A bevel pinion runs in a flanged cartridge bolted to a machined web, and this part sets how deep the pinion meshes. The web has a 76 mm bore with a chamfer that opens to 77 mm at the face. The cartridge has a 75.96 mm spigot and a 112 mm flange, held by four M8 bolts on a 48 mm radius at 45 degrees to the vertical. The gap to fill is 0.46 mm nominally, but it differs from unit to unit with the machining of case, cartridge and gears. Tooth loads pull the flange away from the web with up to about 3 kN in a jam, against the bolts. The part sits in gear oil. One goes into each of 150 reducers a year.

The thickness can only be known once a unit's parts are on the bench, so this is a flat ring that the fitter picks from several gauges; 0.46 mm is the nominal one. It is only clamped, so mild steel sheet is enough. Laser cutting makes any gauge from the same outline without a tool.

The outside matches the 112 mm flange. The 76.5 mm bore clears the spigot by about a quarter of a millimetre all round and still reaches the edge of the web's chamfer, so the flange is backed over its whole face.

Four 9 mm holes on the 48 mm radius pass the M8 bolts. They leave 5.2 mm of metal towards the bore and 3.5 mm at the rim. A closed ring can't slip out or be left half in, as loose segments could.

CAD program (CadQuery, mm):

```python
"""Cartridge shim."""

import cadquery as cq

WEB_X = (150, 185)
CARTRIDGE_SHIM = 0.46
CARTRIDGE = (96, (75, WEB_X[0] - 2), (75.96, WEB_X[1] + CARTRIDGE_SHIM), (112, 194))
CARTRIDGE_BORE = 76
CARTRIDGE_BOLTS = 48

inner = CARTRIDGE_BORE + 0.5
outer = CARTRIDGE[-1][0]
t = CARTRIDGE_SHIM

flat = (
    cq.Workplane("XY")
    .circle(outer / 2)
    .circle(inner / 2)
    .extrude(t)
    .cut(cq.Workplane("XY").polarArray(CARTRIDGE_BOLTS, 45, 360, 4).circle(9 / 2).extrude(t))
)

result = flat
```
